- A spacer between the two decks of a small quadcopter, above the root of each arm.
- The decks' inner faces are 20 mm apart. Both are 2 mm phenolic laminate with 2.7 mm holes.
- An M2.5 screw enters each end: 4.8 mm deep from below, 4 mm from above.
- The lower screw also clamps the arm. In a crash it pulls with 300 N, which presses the standoff's end on the lower deck. Keep that pressure under 100 MPa.
- Wires and boards crowd the space around it, so it should be slim.
- Every gram counts.
- 600 a year.

Slimness and pressure on the laminate pull against each other. At 4.5 mm diameter with 0.3 mm chamfers, the end face is 3.9 mm across. Around a 2.7 mm hole that leaves 6.2 mm², so 300 N presses with 48 MPa, about half of what is allowed. The wall outside the thread is 1 mm.

7075-T6 holds a small thread well at a third of steel's weight. The part is turned from round bar, parted to 20 mm and anodised. There are no flats, so it needs no milling.

A 2.05 mm pilot hole runs right through. Each end is tapped 7 mm deep, so neither screw reaches the end of its thread before it clamps. Both ends are alike, and it cannot be fitted the wrong way up.

The model, in CadQuery:

```python
"""Arm standoff."""

import cadquery as cq

POST_H = 20
EDGE = 0.3
POST_D = 4.5
TAP_DEPTH, PILOT = 7, {2: 1.6, 2.5: 2.05}


def standoff(d, length, thread):
    return (
        cq.Workplane("XY")
        .circle(d / 2)
        .extrude(length)
        .edges("%CIRCLE")
        .chamfer(EDGE)
        .faces(">Z")
        .workplane()
        .cboreHole(PILOT[thread], thread, TAP_DEPTH)
        .faces("<Z")
        .workplane()
        .hole(thread, TAP_DEPTH)
    )


ARM_STANDOFF = (POST_D, POST_H, 2.5)

result = standoff(*ARM_STANDOFF)
```
